A heated laboratory cabinet warms its air in a steel box behind the chamber wall. The box's outer face, 450 mm long and 396 mm high, needs insulating on the side towards the electrics.

Measure from that face's lower rear corner. Two thermostats are screwed to the face, 65 and 135 mm forward and 270 mm up. Each has an upright flange 32 mm long and stands 20 mm proud, with push-on terminals that a technician must reach. A cable leaves through a grommet 16 mm across, 410 mm forward and 310 mm up.

That cable turns down 28 mm away from the face, so stay inside that. Reckon with air 40 K warmer inside than outside. In a fault the wall can reach 120 °C before the cut-out trips. The piece is glued to the face and carries nothing but itself. We build 400 cabinets a year, with one piece in each.

The piece has to hold heat in without burying two thermostats and a cable. I choose closed-cell EPDM foam rated for 150 °C, which leaves 30 K above the cut-out's 120 °C. The glue must stand that 120 °C too. It is cut flat from sheet, so 400 a year need no die.

The mat covers the whole face, 450 × 396 mm, and is 20 mm thick. At 0.04 W/mK it loses 0.04 / 0.02 × 0.178 m² × 40 K = 14 W. A bare wall, at roughly 8 W/m²K, would lose 57 W. The thickness also leaves 8 mm to the cable.

Three round holes of 44 mm clear the thermostats and the grommet. Round a 32 mm flange that leaves 6 mm at each end, so the terminals stay within reach, and their tips lie level with the foam. The two thermostat holes keep 26 mm of foam between them. One hole size serves all three places.

The part in OpenSCAD (millimetres):

```openscad
// Box lagging, in the cabinet's coordinates: x runs forward, y away from the face, z up.
// The face's lower rear corner lies at (-535, 1006, 250).

$fn = 96;

LAGGING = 20;
// heater box
BOX_X = [-535, -85];
BOX_Y = 1006;
BOX_Z = [250, 646];
CUT_OUTS = [for (x = [-470, -400]) [x, BOX_Y, 520]];
BOX_GROMMET = [-125, BOX_Y, 560];
eps = 0.1;

// A box between two values on each axis.
module slab(x, y, z) {
    translate([x[0], y[0], z[0]])
        cube([x[1] - x[0], y[1] - y[0], z[1] - z[0]]);
}

// Cutters along y, reaching to both sides of each point.
module holes(points, d, reach = 8) {
    for (p = points)
        translate(p)
            rotate([-90, 0, 0])
                cylinder(d = d, h = 2 * (reach + eps), center = true);
}

difference() {
    slab(BOX_X, [BOX_Y, BOX_Y + LAGGING], BOX_Z);
    holes(concat(CUT_OUTS, [BOX_GROMMET]), 44, LAGGING);
}
```
